The closing spring needs a tappet on top, through which the driving lever's roller compresses it.

Heights are below the roller's underside, with the spring discharged. The spring's upper end is at 15 mm; it is 44 mm outside and 30 mm inside. A fixed guide stands within the spring, its top at 51 mm, with a 12 mm bore 74 mm deep. The lever pushes everything down 24 mm, and the spring's force rises from 0.5 to 2.3 kN.

The roller is 16 mm across and 23.6 mm long. As the lever swings, it wanders 1 mm either way off the spring's axis. The lever's plates stand 24 mm apart beside it, and over the spring they hang almost 10 mm below the roller's underside.

On closing, the spring returns in about 30 ms. That happens 8,000 times without regreasing. One per breaker, 3,000 a year.

Every feature is round and on one axis, so the tappet is turned from bar in one piece, 87 mm long.

At the top, a 23 mm boss fits between the lever's plates with 0.5 mm each side. It is 10.5 mm high, which keeps the wide flange just below the plates. The roller's line contact reaches 0.418 × √(2,300 × 206,000 / (22 × 8)) = 690 MPa, so the C45 is hardened and tempered.

The flange has the spring's 44 mm diameter and is 4.5 mm thick. Below it, a 29 mm spigot centres the coil with 0.5 mm all round. It is 6 mm long and stops 6 mm short of the guide at full stroke.

The roller's wander tips the head with up to 2.3 kN × 1 mm = 2.3 N·m. A ground rod resists this, 11.94 mm in the 12 mm bore. It sits 36 mm deep in the guide when discharged and 60 mm when charged, where the side force is only 2.3 / 0.06 = 38 N.

CAD program (build123d, mm):

```python
"""Spring head. The closing spring's tappet: it bears on the driving lever's roller, and its rod runs in the guide.

z = 0 is the flange's underside, where the spring's upper end sits, and z points up; the roller's underside is at z = 15."""

from build123d import *

RIGHT = (1, 0, 0)
UP = (0, 0, 1)
RUN = 0.06
SPRING_SPIGOT = 29
HEAD_HIGH = 15
CLOSING_SPRING = (7, 44, 6.5, 101)


def turned(start, *steps, bore=0, edge=0.3, axis=Axis.X):
    """A turned body along an axis from start; each step is (diameter, where it ends). Both ends are chamfered."""
    corners, position = [], start
    for d, end in steps:
        corners += [(position, d / 2), (end, d / 2)]
        position = end
    if edge:
        first, last = corners[0][1], corners[-1][1]
        corners = [(start, first - edge), (start + edge, first), *corners[1:-1], (position - edge, last), (position, last - edge)]
    across = Vector(UP) if axis != Axis.Z else Vector(RIGHT)
    section = Face(Wire.make_polygon([axis.direction * a + across * r for a, r in [(start, bore / 2), *corners, (position, bore / 2)]]))
    revolve(section, axis)


with BuildPart() as head:
    turned(-72, (12 - RUN, -6), (SPRING_SPIGOT, 0), (CLOSING_SPRING[1], 4.5), (23, HEAD_HIGH), axis=Axis.Z)

result = head.part
```
